We need a seal for an inspection opening in the side of a tracked vehicle's chain case. Crews open it to feel the chain's slack and to change chains, then close it again in the field.

Take the centre of the opening as datum. The opening is 320 mm wide and 136 mm high with 35 mm corner radii, in a flat 16 mm steel wall. A flat steel cover 8 mm thick, 392 × 208 mm with 18 mm corners, closes it. Eight M10 bolts go through the cover into the wall, at 86 mm above and below the datum and at 59.3 and 178 mm to either side.

The chains throw gear oil at the joint from inside. The standing oil level is 60 mm below the opening, so there is no pressure head. Outside there is mud and water. Two per machine, 24 a year.

Splashed oil without pressure asks for a soft flat seal that can be used again, rather than a paste that has to be scraped off in the field. NBR withstands the oil. At 24 a year a cutting die isn't worth making, so the gasket is laser-cut from 2 mm sheet.

It follows the cover's outline, 392 × 208 mm, and the opening's, 320 × 136 mm. That leaves a band 36 mm wide on the straight sides, with the bolts along its middle. The holes are 11 mm, so the rubber drops over M10 bolts without bunching, and at least 12.5 mm of rubber remains between a hole and the opening.

The bolts squeeze the sheet from 2 to about 1.6 mm, a fifth of its thickness. The longest stretch without a bolt is 172 mm, on the short sides, and there the seal relies on the stiff 8 mm cover.

The part in CadQuery (millimetres):

```python
"""Chain hatch gasket."""

import cadquery as cq

SIDES = (1, -1)
CLEAR = {4: 4.5, 6: 6.6, 8: 9, 10: 11, 12: 13.5, 16: 17.5, 20: 21, 22: 24, 24: 26}
GASKET = 2
CHAIN_HATCH = (320, 136)
CHAIN_HATCH_RIM = 36


def corners_of(w, h, centre=(0, 0)):
    return [(centre[0] + a * w / 2, centre[1] + b * h / 2) for a in SIDES for b in SIDES]


def chain_hatch_bolts(centre):
    w, h = (v + CHAIN_HATCH_RIM for v in CHAIN_HATCH)
    return corners_of(w, h, centre) + corners_of(w / 3, h, centre)


t = GASKET
opening = True

part = (
    cq.Workplane("XY")
    .box(*[v + 2 * CHAIN_HATCH_RIM for v in CHAIN_HATCH], t, centered=(True, True, False))
    .edges("|Z")
    .fillet(18)
    .faces(">Z")
    .workplane(origin=(0, 0, 0))
    .pushPoints(chain_hatch_bolts((0, 0)))
    .hole(CLEAR[10])
)

if opening:
    window = (
        cq.Workplane("XY")
        .box(*CHAIN_HATCH, t, centered=(True, True, False))
        .edges("|Z")
        .fillet(35)
    )
    part = part.cut(window)

result = part
```
